Four of these stand side by side in each heatsink, 2.45 mm apart, where pipe bends and mounting screws compete for room. That makes 400,000 a year.

Datum: middle of the foot on the base plate; u along the air, v up.

- A 6 mm heat pipe passes straight through at (0, 35) and must give its heat to the fin.
- Two more 6 mm pipes are U-shaped. Each U lies in a plane from (±9, 0.5) to (±31, 35) and slides in sideways, complete, after the fins are joined.
- Springs of 7.2 mm diameter stand at u = ±47, and a screwdriver reaches the screws from above.
- Round pegs on the plate, 3.5 mm across and 1 mm high, stand at u = ±35.
- The duct roof is at v = 61.2.

The fins must hold their own spacing and stay linked. Heat joints are made below 200 °C.

The springs reach in to u = ±43.4, so the fin is 85 mm long and clears them by 0.9 mm. It is 60 mm high, under the roof.

Two leaning slots, 7 mm wide and open at the foot, let the whole U of each outer pipe slide through with 0.5 mm a side. The straight pipe gets a 6.2 mm collar, 1 mm high, for solder. Gaps 4 mm wide and 1.2 mm high in the foot clear the pegs.

Foot and top are folded 2.55 mm wide to bear on the next fin's rounded fold and set the pitch. Three tongues at each edge pass through eyes in the next fin and are clinched behind its web. Only the fourth fin's middle foot tongue finds no eye, since the next fin has a pipe arch there. The slots divide the foot into three lengths, and each has its own tongue.

Aluminium 1050-H14, 0.4 mm thick, folds and collars well. A progressive die makes the fin at this volume, and nickel plating lets solder wet it.

The part in CadQuery (millimetres):

```python
"""Left short fin."""

import math
import cadquery as cq

peg_y = 35
pipe_d = 6
bore = pipe_d + 0.2  # of the collar, with room for solder
low_pitch, low_h = 9, 0.5  # the lower legs stay round
high_pitch, high_h = 31, 35
lean = math.degrees(math.atan2(high_pitch - low_pitch, high_h - low_h))
SIDES = (-1, 0, 1)
fin_t, fin_h, fin_pitch = 0.4, 60, 2.45
short_l = 85
fold_r = fin_t
fold = fold_r + fin_t
flange_w = fin_pitch + 0.1  # it bears on the next fin's rounded fold
slot_w, collar_h = 7, 1
solder_d, solder_h = 2.3, high_h + 5.3
vent_w, vent_at, sill = 3, 30, fin_h - 1
gap_w, gap_h = 4, 1.2  # gaps in the feet
top_lock, foot_lock, eye_w, eye_l = 38.5, 27, 1.6, 1.6
hook_w, hook_h = 1.5, 1.4
relief_l, relief_w = 3, 0.3
TOP_LOCKS, FOOT_LOCKS = ([side * lock for side in SIDES] for lock in (top_lock, foot_lock))
RELIEF = [(-hook_w / 2, -relief_w), (hook_w / 2, -relief_w), (hook_w / 2 + relief_l, 0), (-hook_w / 2 - relief_l, 0)]


def pipe_slot(side):
    """A pipe slot through foot and web, with a round end."""
    angle = math.radians(side * lean)
    end = cq.Vector(side * high_pitch, high_h)
    across = cq.Vector(math.cos(angle), -math.sin(angle)) * (slot_w / 2)
    tip = end + cq.Vector(math.sin(angle), math.cos(angle)) * (slot_w / 2)
    a, b = end - across, end + across
    x0, x1 = (p.x - (p.y - fold) * math.tan(angle) for p in (a, b))
    return (
        cq.Workplane("XY")
        .moveTo(x1, -2 * flange_w)
        .lineTo(x1, fold)
        .lineTo(b.x, b.y)
        .threePointArc((tip.x, tip.y), (a.x, a.y))
        .lineTo(x0, fold)
        .lineTo(x0, -2 * flange_w)
        .close()
        .extrude(flange_w)
    )


def tongue(x, edge, inward):
    """A clinched tongue, from its eye up through the next fin and folded inward."""
    top = fin_pitch + 2 * fin_t
    outer, inner = edge, edge + inward * fin_t
    bend, tip = edge + inward * fold, edge + inward * hook_h
    return (
        cq.Workplane("YZ", origin=(x, 0, 0))
        .moveTo(outer, eye_l)
        .lineTo(outer, top - fold)
        .tangentArcPoint((bend, top), relative=False)
        .lineTo(tip, top)
        .lineTo(tip, top - fin_t)
        .lineTo(bend, top - fin_t)
        .tangentArcPoint((inner, top - fold), relative=False)
        .lineTo(inner, eye_l)
        .close()
        .extrude(hook_w / 2, both=True)
    )


# Lies flat: x along the air, y up from the foot, z toward the next fin
# Foot, web and top flange
inside = (
    cq.Workplane("XY", origin=(0, fin_t, fin_t))
    .box(short_l, fin_h - 2 * fin_t, flange_w, centered=(True, False, False))
    .edges("|X and <Z")
    .fillet(fold_r)
)
fin = (
    cq.Workplane("XY")
    .box(short_l, fin_h, flange_w, centered=(True, False, False))
    .edges("|X and <Z")
    .fillet(fold)
    .cut(inside)
)

# Outline, slots and solder holes
vents = (
    cq.Workplane("XY")
    .pushPoints([(side * vent_at, (sill + fin_h) / 2) for side in (-1, 1)])
    .rect(vent_w, fin_h - sill)
    .extrude(flange_w)
)
gaps = (
    cq.Workplane("XY")
    .pushPoints([(side * peg_y, gap_h / 2) for side in (-1, 1)])
    .rect(gap_w, gap_h)
    .extrude(flange_w)
)
solder_holes = (
    cq.Workplane("XY")
    .pushPoints([(side * high_pitch, solder_h) for side in SIDES])
    .circle(solder_d / 2)
    .extrude(flange_w)
)
fin = fin.cut(vents).cut(gaps).cut(solder_holes)
for side in (-1, 1):
    fin = fin.cut(pipe_slot(side))

# Collar round the upper middle pipe leg
collar = cq.Workplane("XY", origin=(0, high_h, fin_t)).circle((bore + fin_t) / 2).extrude(collar_h)
pipe = cq.Workplane("XY", origin=(0, high_h, 0)).circle(bore / 2).extrude(flange_w)
fin = fin.union(collar).cut(pipe)

# Zip locks in both flanges
for edge, inward, locks in ((0, 1, FOOT_LOCKS), (fin_h, -1, TOP_LOCKS)):
    for x in locks:
        eye = cq.Workplane("XY", origin=(x, edge + inward * fold / 2, eye_l / 2)).box(eye_w, fold, eye_l)
        relief = (
            cq.Workplane("XZ", origin=(x, edge + inward * fin_t / 2, flange_w))
            .polyline(RELIEF)
            .close()
            .extrude(fin_t / 2, both=True)
        )
        fin = fin.cut(eye).cut(relief).union(tongue(x, edge, inward))

result = fin
```
